A welded frame is deliberately made shorter than the beams that lie on it. At each rear corner a gap is left between the frame tube and the plate that closes the corner, and this piece fills it.

- Gap: 2 mm nominal, 0.5 to 4 mm as measured on each frame.
- Tube face: 60 mm high with 6 mm corner radii. The corner plate covers 180 mm of its length.
- M6 screws pass through at 18/35, 165/18 and 165/42 mm from the outer end and the underside.
- The joint is clamped hard and passes up to 1,200 N.
- The piece goes in after the frame has been painted and gets no coating of its own.
- 240 a year, in the thicknesses that the fitter needs.

Since the gap differs from frame to frame, the filler should be cheap to cut in several thicknesses. One laser outline in sheet does that; the nominal piece is 2 mm thick. Galvanised DX51D needs no paint, which would also add an uncertain thickness to the joint.

The piece is 180 mm long, as far as the corner plate reaches. Its height stops at 54 mm, where the tube's flat face ends and its corner radius begins. A full-face shim supports the plate round all three screws, and is one piece to hold in place instead of three loose washers.

The holes are 8 mm for M6 screws, so the shim never decides where the corner plate sits.

The model, in FreeCAD:

```python
"""Frame shim."""

import FreeCAD as App
import Part
from FreeCAD import Vector

TUBE, TUBE_R = 60, 6
SHIM = 2  # the welded frame is so much shorter than the beams; shims of 0.5 to 4 are chosen to fill the gap as measured
CORNER = 180
FRAME_BOLTS = [(18, 35), (165, 18), (165, 42)]

size = 8
radius = 3
thickness = SHIM

piece = Part.makeBox(CORNER, TUBE - TUBE_R, thickness)
upright = [e for e in piece.Edges if e.BoundBox.ZLength > thickness / 2]
piece = piece.makeFillet(radius, upright)

holes = [Part.makeCylinder(size / 2, thickness + 2, Vector(x, y, -1)) for x, y in FRAME_BOLTS]
piece = piece.cut(holes)

result = piece
Part.show(result)
```
